Two 3 mm ABS panels meet edge to edge round the front of a medical trainer: a front shell below and a rim above. Nothing holds them in line yet. Design a piece that joins them from behind and stays invisible.

The joint is level in the shell's own frame. Seen from above, the panels' inner face starts at a seam on each side and runs 45 mm straight forward. It then turns 70° on a 232 mm radius, runs 5 mm straight, and crosses the front on a 598 mm radius over 40°. Above the joint the rim tapers inward by 1.5°: at the joint it stands 0.3 mm outside the shell, and 12 mm higher it is level with it. Steel posts of the frame end at the seams; keep 5 mm clear of them.

People lean on the rim, and both panels are wiped with disinfectant. We build 150 trainers a year.

A strip that follows the inner face and overlaps both panels will keep their edges in line, but for the rim's 0.3 mm step. Using the panels' own material, 3 mm ABS, lets solvent cement weld it to both, and all three expand alike.

It is 24 mm high, which gives each panel 12 mm of overlap, four times its thickness. Round the whole front that is about 1,065 mm of joint, so the stress from someone leaning is small. No screw shows outside.

The strip is cut flat and bent hot over the form that fits the front shell, so its curve needs no tool of its own. It stands 0.05 mm off the shell for the cement. It is left upright: over 12 mm the rim's taper changes the gap by only 0.3 mm, from 0.36 mm at the joint to 0.05 mm at the strip's top edge. Thin solvent would not bridge that, so the cement must be a bodied one, thickened with dissolved ABS. The ends stop 8 mm short of the seams, clear of the steel posts.

The model, in CadQuery:

```python
"""Lap strip. x runs forward from the seams, z up; the origin lies midway between the seams, at the strip's lower edge, 12 mm below the joint."""

import math
import cadquery as cq


def sin(degrees):
    return math.sin(math.radians(degrees))


def cos(degrees):
    return math.cos(math.radians(degrees))


WALL = 3  # ABS panels
SHELL_Y = 365  # outer face of the sides
NOSE_FLAT, CORNER_R, CORNER_A, NOSE_LAND = 45, 235, 70, 5  # the front in plan
NOSE_R = (SHELL_Y - CORNER_R * (1 - cos(CORNER_A)) - NOSE_LAND * sin(CORNER_A)) / cos(CORNER_A)
LAP_H, LAP_BOND = 24, 0.05  # the strip's height, and its gap to the shell for the cement
TRIM_START = 8


def nose(inset, back):
    """The front in plan, inset from the outer face, closed at x = back."""
    x, y, heading = NOSE_FLAT, inset - SHELL_Y, 0
    plan = cq.Workplane("XY").moveTo(back, y).lineTo(x, y)
    for radius, angle, land in ((CORNER_R, CORNER_A, NOSE_LAND), (NOSE_R, 180 - 2 * CORNER_A, NOSE_LAND), (CORNER_R, CORNER_A, NOSE_FLAT - back)):
        r = radius - inset
        cx, cy = x - r * sin(heading), y + r * cos(heading)
        middle = heading + angle / 2
        heading += angle
        x, y = cx + r * sin(heading), cy - r * cos(heading)
        plan = plan.threePointArc((cx + r * sin(middle), cy - r * cos(middle)), (x, y))
        x, y = x + land * cos(heading), y + land * sin(heading)
        plan = plan.lineTo(x, y)
    return plan.close()


def nose_band(inset, thickness, back, height):
    outer = nose(inset, back).extrude(height)
    inner = nose(inset + thickness, back - 1).extrude(height)
    return outer.cut(inner)


def make_lap_strip():
    return nose_band(WALL + LAP_BOND, WALL, TRIM_START, LAP_H)


result = make_lap_strip()
```
